Needed: 100,000 axles a year for the wheel pair of a small floor-cleaning robot.

Positions are along the axle from the middle between the wheels.

- Four split plastic bearings carry it. Three have 3.2 mm bores: -28.5 to -25, -13 to -11.1 and 25 to 28.5. The fourth, from 11.1 to 13, has a bore of 4.4 mm. The outer two are closed at ±28.5.
- A plastic gear turns with the axle. Its bore is 2.97 mm from 0 to 11.05, and wider from 0 to its other end at -10.25. Its end face must stop at 11.05; it goes on from the negative end.
- The driven wheel, also bored 2.97, turns with the axle. Its inner face must stop at 13.25 and its outer face is then at 24.75; it goes on from the positive end.
- The other wheel, bored 3.2, runs loose from -24.75 to -13.25.
- The driven wheel carries 5.3 N at 19. Stall torque between gear and wheel is 180 mN m.

Gear and driven wheel go on from opposite ends and must each stop at a fixed place. One collar between them, from 11.05 to 13.25, stops both, so no gauge is needed when pressing. At 4.2 mm it also runs in the wider bearing.

The rest is a 3 mm pin. It is knurled under the gear and the driven wheel, so that it bites into their 2.97 mm bores, and has 0.2 mm of play in the bearings and in the loose wheel. A smooth pin would have only 0.03 mm of grip, too little to rely on at stall. The two straight knurls are rolled from 1 to 10 and from 14.5 to 23.5. Each has 20 ridges with crests at 3.1 mm, which bite (3.1 - 2.97) / 2 = 0.065 mm deep. At stall they press on the bores with 180 / (1.5 × 20 × 9 × 0.065) = 10 MPa, low for a hard plastic such as acetal. At 56 mm long it leaves 0.5 mm at each closed end. Both ends have 0.3 mm chamfers to enter the bores.

At stall the shear stress in the 2.8 mm core of the knurls is 16 × 180 / (π × 2.8³) = 42 MPa, low for mild steel. Cold heading suits it: the collar is upset from 3 mm wire in seconds and no metal is cut away. Turning would start from thicker bar and remove about half of it along nearly the whole length.

CAD program (CadQuery, mm):

```python
"""Axle, along z from the middle between the wheels, with knurls under the gear and the driven wheel."""

import cadquery as cq

WHEEL_W = 11
WHEEL_X = 19
SHAFT_D = 3
AXLE_L = 56
DRUM_W = 22.2
AXLE_COLLAR_D = 4.2
KNURL_D, KNURL_DEPTH, KNURL_RIDGES = 3.1, 0.15, 20  # over the crests
KNURLS = [(1, 10), (14.5, 23.5)]  # under the gear and under the driven wheel


def collared_shaft(d, z0, z1, collar_d, collar_z, collar_t):
    """A pin with a headed collar, which is the stop of what is pressed on or of the pin itself."""
    point = d / 10
    shaft = cq.Workplane("XY", origin=(0, 0, z0)).circle(d / 2).extrude(z1 - z0).faces("<Z or >Z").chamfer(point)
    collar = cq.Workplane("XY", origin=(0, 0, collar_z)).circle(collar_d / 2).extrude(collar_t)
    return shaft.union(collar)


def knurl(body, z0, z1):
    """A straight knurl: rolling sinks 90 degree grooves and raises the ridges between them."""
    r = KNURL_D / 2
    plane = cq.Workplane("XY", origin=(0, 0, z0))
    grooves = plane.polarArray(r, 0, 360, KNURL_RIDGES).polygon(4, 2 * KNURL_DEPTH).extrude(z1 - z0)
    return body.union(plane.circle(r).extrude(z1 - z0)).cut(grooves)


CROWN_END = DRUM_W / 2 - 0.05
HUB_X = WHEEL_X - WHEEL_W / 2 - 0.25

axle = collared_shaft(SHAFT_D, -AXLE_L / 2, AXLE_L / 2, AXLE_COLLAR_D, CROWN_END, HUB_X - CROWN_END)
for ends in KNURLS:
    axle = knurl(axle, *ends)

result = axle
```
